In a crawler frame, two 10 mm steel plates stand 78 mm apart, and M12 bolts pass through 13.5 mm holes in both to hold a bracket on the inner side. Each bolt is tightened to about 35 kN, and the plates must not be drawn together, because track rollers run between them with only 0.5 mm of end play. The part sits round the bolt between the plates; a roof plate lies 22 mm above the bolt's axis. Once the track is on, nobody can reach in to hold it while the bolt is pushed through. Mud gets in. 240 a year.

The part is a strut in compression with a hole for the bolt, so I saw it from tube: 20 mm outside, 3 mm wall, S355. Its section is 160 mm², and 35 kN press it with about 220 MPa, safely under the steel's 355. The 14 mm bore is a little wider than the plates' 13.5 mm holes, so its edge doesn't catch the bolt. At 20 mm it stays 12 mm clear of the roof plate. The length is the plates' distance, 78 mm, cut square. It is welded to the inner plate before the frame is closed, so it can't drop or wander when a bolt is taken out. Tube needs no drilling, and the saw is the only machine it sees.

The model, in CadQuery:

```python
"""Frame spacer."""

import cadquery as cq

FRAME_GAP = 78
SPACER_D, SPACER_WALL = 20, 3


def make_frame_spacer():
    return (
        cq.Workplane("XY")
        .circle(SPACER_D / 2)
        .circle(SPACER_D / 2 - SPACER_WALL)
        .extrude(FRAME_GAP / 2, both=True)
    )


result = make_frame_spacer()
```
